- Joins two bumper boards at an inside corner, so that four boards make one ring that lifts off a robot.
- The boards are 18 mm plywood, 132 mm tall, and meet at 90°. One overlaps the other's end, so a blow on its face passes from board to board. A blow on the other's face is stopped by the frame, 3 mm behind it.
- Datum: the inside corner line, at the boards' lower edge.
- A mounting bracket fills the corner up to 76.7 mm above the datum. The boards end at 132.
- The ring drops over the frame with a few millimetres to spare, so nothing sharp or proud may face inward.
- Load: 360 N pulling the boards apart, when another robot catches the bumper.
- Fitted from inside the ring. The outer faces are covered with foam.
- Four a year.

Only 55 mm of height is free above the bracket, so the brace is 54 mm long and uses nearly all of it. It is sawn from 32 x 32 x 3 mm angle in 6061-T6.

Each leg takes two 4 mm wood screws, 16 long. They go in from inside and stay within the 18 mm board, so no point reaches the foam. The screws are 32 mm apart and 19 from the corner, well clear of the board's end. Their holes are countersunk, so that no head stands proud inside the ring. Left as sawn, the ends and the legs' free corners would be sharp, which the brief forbids, so the four free corners are rounded to 3 mm and the inward edges broken by 0.5 mm.

Pulling the boards apart bends a leg at its heel: 360 N x 16 mm = 5.8 N m on 54 x 3 mm, or 71 MPa. That is under a third of the alloy's yield, so the screws' hold in the plywood is the limit to watch.

The model, in CadQuery:

```python
"""Corner brace. z = 0 is the middle of its length, 104 mm above the datum."""

import cadquery as cq

SIDES = (-1, 1)
SHEET = 3
ANGLE_LEG, CLEAT_HOLE = 32, 19
CLEAR = {4: 4.5, 5: 5.5, 6: 6.6}
CORNER_BRACE_L = 54
WOOD_SCREW_PITCH = 32
FREE_CORNER_R, EDGE_BREAK = 3, 0.5  # nothing sharp may face into the ring


def angle_piece(legs, length, x_leg_holes, y_leg_holes):
    """Angle along z about 0, its heel on the axis. Holes (diameter, centres) lie at (distance from the heel, z); those for wood screws are countersunk."""
    angle = (
        cq.Workplane("XY")
        .polyline([(0, 0), (legs[0], 0), (legs[0], SHEET), (SHEET, SHEET), (SHEET, legs[1]), (0, legs[1])])
        .close()
        .extrude(length / 2, both=True)
    )
    x_leg = cq.Workplane("ZX", origin=(0, SHEET, 0))
    y_leg = cq.Workplane("YZ", origin=(SHEET, 0, 0))
    for holes, leg, spot in ((x_leg_holes, x_leg, lambda out, z: (z, out)),
                             (y_leg_holes, y_leg, lambda out, z: (out, z))):
        for diameter, centres in holes:
            drilled = angle.copyWorkplane(leg).pushPoints([spot(*centre) for centre in centres])
            if diameter == CLEAR[4]:
                angle = drilled.cskHole(diameter, 8, 90, depth=SHEET + 1)
            else:
                angle = drilled.hole(diameter, SHEET + 1)
    return angle


holes = [(CLEAR[4], [(CLEAT_HOLE, way * WOOD_SCREW_PITCH / 2) for way in SIDES])]

brace = angle_piece((ANGLE_LEG, ANGLE_LEG), CORNER_BRACE_L, holes, holes)
brace = brace.edges("(>X and |Y) or (>Y and |X)").fillet(FREE_CORNER_R)

# all but the line where the legs meet
inward = cq.selectors.BoxSelector(
    (SHEET + 1, SHEET - 0.1, -CORNER_BRACE_L), (ANGLE_LEG + 1, SHEET + 0.1, CORNER_BRACE_L)
) + cq.selectors.BoxSelector(
    (SHEET - 0.1, SHEET + 1, -CORNER_BRACE_L), (SHEET + 0.1, ANGLE_LEG + 1, CORNER_BRACE_L)
)
brace = (
    brace.edges(inward)
    .filter(lambda edge: not edge.IsClosed())  # leaves out the rims of the holes
    .chamfer(EDGE_BREAK)
)

result = brace
```
